The open end of a balancer's arm needs a removable cover that keeps fingers off the rope sheaves inside. The arm is 128 mm square outside, and its end leans 14 degrees, with the bottom forward. From the middle of that end, each side wall has three M5 threads: one 51 mm up and 26 mm back, two 49 mm down at 0 and 20 mm back. The sheaves' rims come within 0.2 mm of the plane of the end. Below, a plate 7.9 mm thick lies against the arm's underside and reaches 18 mm forward of the middle. It takes only knocks, in a dry hall, and comes off whenever the ropes are changed. Build 60 a year.

The threads are in the side walls, so the cover is a U: a face with a flange down each side. I laser-cut and fold it from 1.52 mm DC01, stiff enough for knocks at this size.

The flanges stand 129 mm apart inside, 1 mm more than the arm's width, so that the cover slips on. The paint on the arm and the cover takes about 0.3 mm of this play, and the other 0.7 mm is left for the folding. With a play of only 0.1 mm the cover would bind: the paint alone takes more, and folding can't hold 0.1 mm either. The screws then draw the flanges in against the arm, which centres the cover. The face is 131.9 mm high, the arm's height along the slope, so it ends flush at the top and just above the plate below.

The sheaves nearly touch the plane of the end. The holes are therefore placed to hold the face 1.2 mm off it, which leaves 1.4 mm to the rims.

Each flange reaches 24 mm back from the face, enough for the upper screw and the front lower one. Near the bottom it deepens to 45 mm for the third.

CAD program (OpenSCAD, mm):

```openscad
/*
Nose cover.

The origin is the middle of the face's outside; y points down the slope, and z back into the arm.
ARM_TIP and NOSE_SCREWS are places on the arm: y from its elbow, negative toward the open end, and z up from its middle.
*/

$fn = 96;

T1 = 1.52;
ARM_W = 128;
ARM_TIP = -1297;
NOSE_ANGLE = 14;
HALF = ARM_W / 2;
NOSE_SCREWS = [[-1271, 51], [-1297, -49], [-1277, -49]];
COVER_W = ARM_W + 2 * T1 + 1;  // 1 mm of play for the paint and the folding

flat = COVER_W / 2 - 2 * T1;
half = HALF / cos(NOSE_ANGLE);
flange_h = 42;
top = 2 * T1 + flange_h;
eps = 1;

// A place on the arm, [y, z], as [y, z] on the cover.
function on_cover(p) =
    let (y = p[0] - ARM_TIP, z = p[1], a = 90 + NOSE_ANGLE)
    [y * cos(a) - z * sin(a), y * sin(a) + z * cos(a) + T1 + 1.2];

screws = [for (s = NOSE_SCREWS) on_cover(s)];

// Section of a trough whose bottom corners have radius r around the bend axes.
module trough(r, h) {
    hull()
        for (x = [-flat, flat]) {
            translate([x, 2 * T1]) circle(r);
            translate([x - r, 2 * T1]) square([2 * r, h - 2 * T1]);
        }
}

// The folded sheet, seen along y.
module section() {
    difference() {
        trough(2 * T1, top + eps);
        trough(T1, top + 2 * eps);
    }
}

// The outline of the flanges with their screw holes, seen along x.
module side() {
    difference() {
        union() {
            translate([-half, -eps]) square([2 * half, 2 * T1 + eps + 0.0]);
            polygon([
                [-half, -eps], [half, -eps],
                [half, 2 * T1],
                [half - 10, top],
                [half - 30, top],
                [half - 48, 2 * T1 + 21],
                [6 - half, 2 * T1 + 21],
                [-half, 2 * T1]
            ]);
        }
        for (s = screws)
            translate(s) circle(d = 5.5);
    }
}

intersection() {
    rotate([90, 0, 0])
        linear_extrude(2 * half + 2 * eps, center = true) section();
    rotate([90, 0, 90])
        linear_extrude(COVER_W + 2 * eps, center = true) side();
}
```
